Design the removable left side of a light-tight bench cabinet. Seen from the side, the cabinet is 390 mm deep and 490 high; its front rises straight for 335 mm, then leans back 40.5 mm by the top. The cover lies flat on the flanges of the floor, front, rear and roof, which hold M3 threads. Measured back from the front and up from the bottom edge, these are at (63.5, 189 and 314.5; 5.5 and 484.5), (5.5; 13, 138.5 and 264), (384.5; 13, 138.5, 264 and 389.5) and (19.9; 389.5). At the knee and at both top corners the flanges stop short; sponge on the roof fills these gaps and stands 0.8 mm proud of the flanges. The cabinet runs on 230 V mains, and an earth lead from its rear panel ends on the cover's inner face, 300 mm back and 453 up. Other equipment stands against this side, so nothing may project. The cover is wiped with a damp cloth and must keep room light out along its whole rim.

A flat sheet is enough, since the flanges behind it give the stiffness. I cut it by laser from DC01, weld a 6.3 mm earth tab to its inner face and powder-coat it with the tab's blade masked; there is nothing to bend. The tab is bought and is not in the model.

The demand that nothing projects calls for countersunk screws, and these set the thickness. A 5.5 mm head at 90 degrees over a 3.4 mm hole sinks (5.5 - 3.4) / 2 = 1.05 mm. In 1.52 mm sheet that leaves 0.47 mm of land under the head; in 1.2 mm sheet only 0.15 mm would remain.

All 14 threads are used. They stand at most about 126 mm apart along the straight edges, which holds the rim down against light, on its flanges and on the sponge where these stop. The outline follows the cabinet's section exactly, with corners rounded to 2 mm so that they do not catch a hand or a cloth.

The model, in CadQuery:

```python
"""Left cover, in its place on the cabinet: x runs back from the front, y = 0 is the cabinet's middle,
and z = 0 is the bench, 12 below the cover's bottom edge."""

import math
import cadquery as cq

DEPTH, WIDTH, FOOT_H, TOP = 390, 465, 12, 502
KNEE, SETBACK = 347, 40.5  # where the fascia starts to lean, and how far it falls back
COVER_T = 1.52
EDGE = 5.5
SCREW_PITCH = 125.5
SIDE = WIDTH / 2 - COVER_T
COVER_R = 2
LEAN = math.atan2(SETBACK, TOP - KNEE)
OUTLINE = [(0, FOOT_H), (DEPTH, FOOT_H), (DEPTH, TOP), (SETBACK, TOP), (0, KNEE)]
CLEAR = {3: 3.4, 4: 4.5, 5: 5.5}
SINK = 5.5  # head of a countersunk M3 screw

COLUMNS, ROWS = [63.5 + n * SCREW_PITCH for n in range(3)], [25 + n * SCREW_PITCH for n in range(4)]
RIM = {"Base-1": [(x, FOOT_H + EDGE) for x in COLUMNS],
       "Rear panel-1": [(DEPTH - EDGE, z) for z in ROWS],
       "Front panel-1": [(EDGE, z) for z in ROWS[:3]],
       "Roof-1": [(x, TOP - EDGE) for x in COLUMNS] + [(EDGE / math.cos(LEAN) + (ROWS[3] - KNEE) * math.tan(LEAN), ROWS[3])]}
LEFT_SCREWS = [(z, x) for points in RIM.values() for x, z in points]

cover = (
    cq.Workplane("XZ", origin=(0, SIDE, 0))
    .polyline(OUTLINE)
    .close()
    .extrude(-COVER_T)
    .edges("|Y")
    .fillet(COVER_R)
    .copyWorkplane(cq.Workplane("ZX", origin=(0, WIDTH / 2, 0)))
    .pushPoints(LEFT_SCREWS)
    .cskHole(CLEAR[3], SINK, 90, depth=2 * COVER_T)
)

result = cover
```
